Fingers and dust must be kept off a robot's lift drive, which stands on the forearm. Distances are from the elbow axis along the arm; heights are from the robot's mounting face, with the forearm's top at 353.

Inside are:

- a bracket from 193 to 243, 82 mm wide up to height 359 and 42 mm wide up to 395;
- a screw at 218, up to 661;
- a column between 192 and 269, 29 mm off the middle, up to 658;
- a moving carriage from 197 to 320, 40 mm wide, up to 649;
- the tool shaft at 300, rising to 653;
- a 200 V motor round that shaft, 60 mm across, up to 374 with its plug.

The forearm has M4 threads at 180 and M3 threads at 342.5, 37 and 32.5 mm either side of the middle. A wiring plate ends at 174. The cover rides on a fast arm, so keep it light; it lifts straight off for service. 600 a year.

One tall moulding in flame-rated ABS with 3 mm walls encloses everything and lifts off upwards. It is painted silver.

The drive is wide at the rear and foot and slim round the shaft, so the cover has two bodies. A spine and low plinth, 90 mm wide at the foot, clear the 82 mm bracket by 1 mm a side. A nose, 78 mm wide at the foot and narrowing upwards, follows the carriage and shaft. Where they meet, a 3 mm blend avoids a sharp inner corner.

A core this deep needs draft: the spine's sides and rear lean 6 mm over 322 mm, about one degree. The roof is at 675, which leaves 11 mm over the screw. The nose's top slopes, and its inside is about 7 mm above the shaft's highest end.

At the rear, an 11 mm ear reaches the M4 threads and stops 1 mm short of the wiring plate. At the front, two screws are sunk in bosses in the plinth's corners.

CAD program (build123d, mm):

```python
"""Quill cover."""

from build123d import *

FORE_L = 300
LIFT_X = 218  # the ball screw's axis on the forearm
CLEAR = {2.5: 2.9, 3: 3.4, 4: 4.5, 5: 5.5, 6: 6.6, 8: 8.5, 10: 11}
COUNTERBORE = {3: 6, 4: 8, 5: 9.5, 6: 11}
FORE_Z = 283
DEPTH = 70
FORE_TOP = FORE_Z + DEPTH
COVER_REAR, COVER_FRONT, COVER_TOP, COVER_W, COVER_WALL = 186, 350, 675, 90, 3
COVER_LEAN, COVER_EDGE, COVER_SWEEP, COVER_BLEND = 6, 6, 20, 3  # the rear wall leans as much as the sides, for a degree of draft
COVER_STEP_X, COVER_STEP_Z, PLINTH_Z = 255, 386, 370
NOSE_ROWS = [(FORE_TOP, 341, 78), (460, 339, 74), (570, 335, 70), (685, 326, 65.5)]  # height, front, width
NOSE_R, NOSE_TOP, NOSE_SLOPE = 20, 664, 7.5  # NOSE_TOP: over the quill
COVER_EAR, COVER_REAR_SCREWS = 11, [(180, -37), (180, 37)]
COVER_FRONT_SCREWS, PLINTH_SEAT, PLINTH_BOSS = [(342.5, -32.5), (342.5, 32.5)], 3, 9.6  # sunk in the plinth's corners
HARNESS_PLATE_W = 84
UP = (Align.CENTER, Align.CENTER, Align.MIN)


def level(points, z):
    return [(x, y, z) for x, y in points]


def cored(d, deep):
    """A moulded hole up from each current place, with its draft."""
    Cone(d / 2, d / 2 + 0.02 * deep, deep, align=UP, mode=Mode.SUBTRACT)


def quill_cover_body(inset=0):
    """The tall cover's outside, or the room inset under it."""
    top, half = COVER_TOP - inset, COVER_W / 2 - inset
    with BuildPart() as spine:
        with BuildSketch(Plane.XZ) as side:
            Polygon((COVER_REAR + inset, FORE_TOP), (COVER_FRONT - inset, FORE_TOP), (COVER_FRONT - inset - 0.5, PLINTH_Z - inset),
                    (COVER_STEP_X - inset, COVER_STEP_Z - inset), (COVER_STEP_X - COVER_LEAN - inset, top), (COVER_REAR + COVER_LEAN + inset, top), align=None)
            fillet(side.vertices().sort_by_distance((COVER_STEP_X, COVER_STEP_Z, 0))[0], COVER_SWEEP + inset)
        extrude(amount=COVER_W, both=True)
        with BuildSketch(Plane.YZ):
            Polygon((-half, FORE_TOP), (half, FORE_TOP), (half - COVER_LEAN, COVER_TOP + 1), (COVER_LEAN - half, COVER_TOP + 1), align=None)
        extrude(amount=2 * COVER_FRONT, mode=Mode.INTERSECT)
        fillet(spine.edges().filter_by(lambda e: e.center().Z > FORE_TOP + 1), COVER_EDGE - inset)
    with BuildPart() as body:
        for z, front, wide in NOSE_ROWS:
            with BuildSketch(Plane.XY.offset(z)) as row:
                with Locations((LIFT_X, 0)):
                    Rectangle(front - inset - LIFT_X, wide - 2 * inset, align=(Align.MIN, Align.CENTER))
                fillet(row.vertices().group_by(Axis.X)[-1], NOSE_R - inset)
        loft()
        split(bisect_by=Plane(Location((FORE_L, 0, NOSE_TOP - inset), (0, NOSE_SLOPE, 0))), keep=Keep.BOTTOM)
        fillet(body.faces().sort_by(Axis.Z)[-1].edges().sort_by(Axis.X)[1:], COVER_EDGE - inset)
        nose = body.part
        add(spine.part)
        fillet(new_edges(nose, spine.part, combined=body.part).filter_by(lambda e: e.center().Z > FORE_TOP + 1), COVER_BLEND + inset)
    return body.part


def quill_cover_room():
    with BuildPart() as room:
        add(quill_cover_body(COVER_WALL))
        with BuildSketch(Plane.XY.offset(FORE_TOP)):  # two screw bosses on the plinth's front wall
            with Locations([(x + 4, y) for x, y in COVER_FRONT_SCREWS]):
                SlotCenterToCenter(8, PLINTH_BOSS)
        extrude(amount=PLINTH_Z - FORE_TOP + COVER_WALL, taper=-1, mode=Mode.SUBTRACT)
    return room.part


def quill_cover_outside():
    with BuildPart() as outside:
        add(quill_cover_body())
        with BuildSketch(Plane.XY.offset(FORE_TOP)):  # the ear at its foot
            with Locations((COVER_REAR, 0)):
                RectangleRounded(2 * COVER_EAR, HARNESS_PLATE_W, 4)
        extrude(amount=COVER_WALL, taper=1)
        with Locations(level(COVER_REAR_SCREWS, FORE_TOP + COVER_WALL)):
            Hole(CLEAR[4] / 2, COVER_WALL)
        with Locations(level(COVER_FRONT_SCREWS, FORE_TOP)):
            cored(CLEAR[3], PLINTH_SEAT)
            with Locations((0, 0, PLINTH_SEAT)):
                cored(COUNTERBORE[3], PLINTH_Z - FORE_TOP + COVER_WALL)
    return outside.part


outside = quill_cover_outside()
room = quill_cover_room()

with BuildPart() as moulding:
    add(outside)
    add(room, mode=Mode.SUBTRACT)

result = moulding.part
```
